- Carries the two folding blades of a 1.5 m drone rotor on its motor.
- Datum: the rotor's axis on the motor's flat top face.
- Motor: a 20 mm pilot stands 6 mm up. Four M6 threads on a 28 mm square begin 4 mm below the face and are 6 mm deep.
- Blades: root eyes 42 mm across and 11 mm thick, with a 1.5 mm washer on each side. They turn on M8 screws 32 mm from the axis, with mid-plane 33 mm above the datum. Locknuts 9.2 mm high go on from below, and the screws end 6 mm above the datum.
- Each blade must fold at least 90 degrees both ways, and stop before 105.
- A cap plate above the blades needs support, 14 mm above their lower seat.
- Per blade, 3.6 kN outward and 71 N m of lift bending; 35 N m of motor torque.
- Outdoors. 400 a year.

The pull and lift of the blades call for a strong alloy, so the hub is milled from a block of 7075-T6: foot, pilot bore and pivots in one set-up, then the posts. Bare 7075 pits outdoors, so the finished hub is black anodised.

A 42 mm square foot, 18 mm high, lifts the blade seat 26 mm above the motor and leaves room below for the locknuts. The seat plate is 8 mm thick and rounded to the blades' eyes. If it alone took the lift, the section beside the 8.4 mm pivot hole would see 71,000 / 358 mm³ = 198 MPa, well under what 7075-T6 yields at.

Two posts, 14 mm thick and 14 mm high, carry the cap on M5 screws. They stand 24 mm from the axis, across the line of the pivots, where the blades' eyes meet them after 98.7 degrees. So they are the stops as well.

The M6 heads sink into 11 mm counterbores, clear of the blades, and 10 mm of metal stays under them. M6 × 20 screws then use the full thread.

CAD program (CadQuery, mm):

```python
"""Hub. The motor's top face, the brief's datum, lies at z = 137."""

from math import acos, atan2, cos, hypot, sin
import cadquery as cq

SIDES = (1, -1)
PITCH = {3: 0.5, 4: 0.7, 5: 0.8, 6: 1, 8: 1.25, 10: 1.5}
CLEAR = {3: 3.4, 4: 4.5, 5: 5.5, 6: 6.6, 8: 9}
BEARING = (20, 42, 12)  # 6004
BELL_WEB = (133, 137)
SHAFT_R = BEARING[0] / 2
HUB_SCREWS = [(x, y) for x in (-14, 14) for y in (-14, 14)]
HUB_JAW = (155, 163)
HUB_GAP = 14
HUB_SCREW_SEAT = 147
PIVOT = 32
POST_Y = 24
POST_R = 7
EYE_R = 21


def level(z):
    return cq.Workplane("XY", origin=(0, 0, z))


def tapped(body, size, depth, places):
    """A blind thread, drilled three pitches deeper."""
    pitch = PITCH[size]
    return (
        body.pushPoints(places).hole(size, depth)
        .pushPoints(places).hole(size - pitch, depth + 3 * pitch)
    )


def jaw_outline(body):
    """The outline that a belt takes round the two eyes and the two posts."""
    r = POST_R + 2
    normal = atan2(POST_Y, -PIVOT) - acos((EYE_R - r) / hypot(PIVOT, POST_Y))
    ex, ey = PIVOT + EYE_R * cos(normal), EYE_R * sin(normal)
    px, py = r * cos(normal), POST_Y + r * sin(normal)
    return (
        body.moveTo(ex, -ey)
        .threePointArc((PIVOT + EYE_R, 0), (ex, ey))
        .lineTo(px, py)
        .threePointArc((0, POST_Y + r), (-px, py))
        .lineTo(-ex, ey)
        .threePointArc((-PIVOT - EYE_R, 0), (-ex, -ey))
        .lineTo(-px, -py)
        .threePointArc((0, -POST_Y - r), (px, -py))
        .close()
    )


foot, (under, jaw) = BELL_WEB[1], HUB_JAW
posts = [(0, s * POST_Y) for s in SIDES]

part = level(foot).rect(42, 42).extrude(under - foot).edges("|Z").fillet(7)
part = jaw_outline(part.copyWorkplane(level(under))).extrude(jaw - under)
part = (
    part.copyWorkplane(level(jaw))
    .pushPoints([(0, 0)]).hole(2 * SHAFT_R)
    .faces("<Z").edges(cq.selectors.RadiusNthSelector(-1)).chamfer(0.5)
)
part = (
    part.copyWorkplane(level(jaw))
    .pushPoints(HUB_SCREWS).cboreHole(CLEAR[6], 11, jaw - HUB_SCREW_SEAT)
    .pushPoints([(s * PIVOT, 0) for s in SIDES]).hole(8.4)
    .pushPoints(posts).circle(POST_R).extrude(HUB_GAP)
)
part = tapped(part.copyWorkplane(level(jaw + HUB_GAP)), 5, 12, posts)

result = part
```
